A robot joint's motor case needs a lid that also carries the output encoder's bearing and takes heat from the motor's driver board. Taking the case's end face as datum (134 mm outside, 113 mm bore, four M3 threads on a 124 mm circle at 27° and every 90°), the 52 mm bearing lies from 5 mm inside to 2 mm outside, the driver's underside is at 6.5 mm on hexagon posts 5 mm long that screw into those threads, and its transistors press on a 3 mm pad of 50 × 16 mm, 37.5 mm off the axis. A sensor board hangs inside on two M2 posts, 36.3 mm out along the 72° line and 8 mm to each side of it, two cable tie mounts need M3 threads 50 mm out at 0° and 35 mm out at 180°, a 42.4 mm collar turns in the middle, and the yearly number is 1000.

The lid is part of the heat's way from transistors to case, so it is solid 6061-T6, turned from bar. The pad passes heat with 0.003 / (6 × 0.0008) = 0.6 K/W at 6 W/mK, and the lid's outer face lies 3.5 mm above the case's end to meet it.

A 112.92 mm spigot, 5 mm long, centres the lid in the case. With it the lid is 8.5 mm thick in the middle, enough for the full 7 mm of the bearing and a 1.5 mm lip that stops it. The lip's 49.6 mm opening clears the turning collar.

The posts clamp the lid and carry the driver at once. They stand in notches with a 1.5 mm floor, which sets the board at 1.5 + 5 = 6.5 mm. The notches are open to the rim. The threads for the sensor board's posts and the tie mounts go right through.

CAD program (CadQuery, mm):

```python
"""Large board mount. z = 0 is the joint's output face; the motor case's end face lies at z = 234.2, and +z points out of the case."""

import math
import cadquery as cq

PLAY = 0.03  # the bearing's seat is this much over the bearing, which is glued in
PILOT_PLAY = 0.08
LEAD_IN = 0.5  # chamfer of the lid's outer edge
CLEARANCE = {2: 2.4, 3: 3.4, 4: 4.5, 5: 5.5, 6: 6.6, 8: 9, 10: 11, 12: 13.5}
CIRCLE_SCREWS = 10  # in each ring of the output bearing, and in the circular spline
HALF_STEP = 180 / CIRCLE_SCREWS
SPLINE_STEP = 2.5  # the circular spline's register for the front plate
RIB, LIP = 1, 1.5  # thickness of the rib behind the shaft seal, and of the lip that a ball bearing stops on
BRAKE_PLATE = 3
BRAKE_ROOM = 0.5
RING_HEIGHT = 4
RING_GAP = 1.6
TRACKS_APART = 3.6  # a code ring's nonius track lies so far inside its master track; the sensor stands midway between them
HUB_LAND = 1.2
BOARD = 1.6
READER_HOLES = ((7.5, 8), (7.5, -8))  # from its sensors, outward
READER_POST = (2, 6)
BOARD_POSTS = 4
BOARD_POST = (3, 5)
POST_NOTCH, NOTCH_FLOOR = 8, 1.5
GAP_PAD = 3  # between the driver's power stage and the board mount
DECK_ANGLE = -HALF_STEP  # the driver is turned so that all leads rise between the gear's screws
READER_ANGLE = 90 + DECK_ANGLE
SADDLE_SCREW = (3, 6)  # a cable tie's mount

# the large joint
bearing, bearing_at = (80, 175, 25), 15
cup_length = 57
ball, seal_width, case_d = (50, 65, 7), 8, 134
stack, winding = 60, 6.5
wave_height = 1.5  # the rotor bearings' spring
brake, code, hub_ball, post_r = (112, 22, 10), (64, 1.5), (40, 52, 7), 62
saddles = (-35, 50)

# the heights of its stack
shoulder = bearing_at + bearing[2]
cup_at = shoulder + 0.5
spline_top = cup_at + cup_length
seal_at = spline_top + SPLINE_STEP + 0.5
spring_at = seal_at + seal_width + RIB
front_at = spring_at + wave_height
stack_at = front_at + ball[2] + 2.5
stack_top = stack_at + stack
ceiling = stack_top + winding + 1.5
rear_at = ceiling + LIP
floor = rear_at + ball[2]
brake_top = floor + brake[1]
ring_top = brake_top - BRAKE_PLATE + RING_HEIGHT
reader_top = ring_top + RING_GAP + BOARD
mount_at = reader_top + READER_POST[1]
mount_top = mount_at + hub_ball[2] + LIP
driver_at = mount_top + GAP_PAD
case_top = driver_at - BOARD_POST[1] - NOTCH_FLOOR
recess = brake[0] / 2 + BRAKE_ROOM
track = round(code[0] * code[1] / math.pi - TRACKS_APART / 2, 1)


def broken(corners):
    """An outline of (r, z) corners; a third number chamfers that corner."""
    out = []
    for before, here, after in zip(corners[-1:] + corners[:-1], corners, corners[1:] + corners[:1]):
        for r, z, *_ in (before, after) if len(here) > 2 else ():
            share = here[2] / math.dist((r, z), here[:2])
            out.append((here[0] + (r - here[0]) * share, here[1] + (z - here[1]) * share))
        if len(here) == 2:
            out.append(here)
    return out


def reader_holes():
    place = cq.Location((0, 0, 0), (0, 0, 1), READER_ANGLE) * cq.Location((track, 0, 0))
    return [(place * cq.Location((x, y, 0))).toTuple()[0][:2] for x, y in READER_HOLES]


def board_mount_section():
    """The motor case's lid: it holds the encoder's bearing and board, and leads the driver's heat into the case."""
    seat, lip, spigot, outer = (hub_ball[1] + PLAY) / 2, hub_ball[1] / 2 - HUB_LAND, recess - PILOT_PLAY / 2, case_d / 2
    return [(seat, mount_at, 0.3), (spigot, mount_at, 0.3), (spigot, case_top), (outer, case_top), (outer, mount_top, LEAD_IN),
            (lip, mount_top, 0.3), (lip, mount_top - LIP), (seat, mount_top - LIP)]


notches = (
    cq.Workplane("XY", origin=(0, 0, case_top + NOTCH_FLOOR))
    .polarArray(post_r + POST_NOTCH / 2, 45 + DECK_ANGLE, 360, BOARD_POSTS)
    .slot2D(2 * POST_NOTCH, POST_NOTCH)
    .extrude(BOARD_POST[1])
)

mount = (
    cq.Workplane("XZ")
    .polyline(broken(board_mount_section()))
    .close()
    .revolve(360, (0, 0, 0), (0, 1, 0))
    .cut(notches)
    .copyWorkplane(cq.Workplane("XY", origin=(0, 0, mount_top)))
    .polarArray(post_r, 45 + DECK_ANGLE, 360, BOARD_POSTS)
    .hole(CLEARANCE[BOARD_POST[0]])
    .pushPoints(reader_holes())
    .hole(READER_POST[0])
    .pushPoints([(x, 0) for x in saddles])
    .hole(SADDLE_SCREW[0])
)

result = mount
```
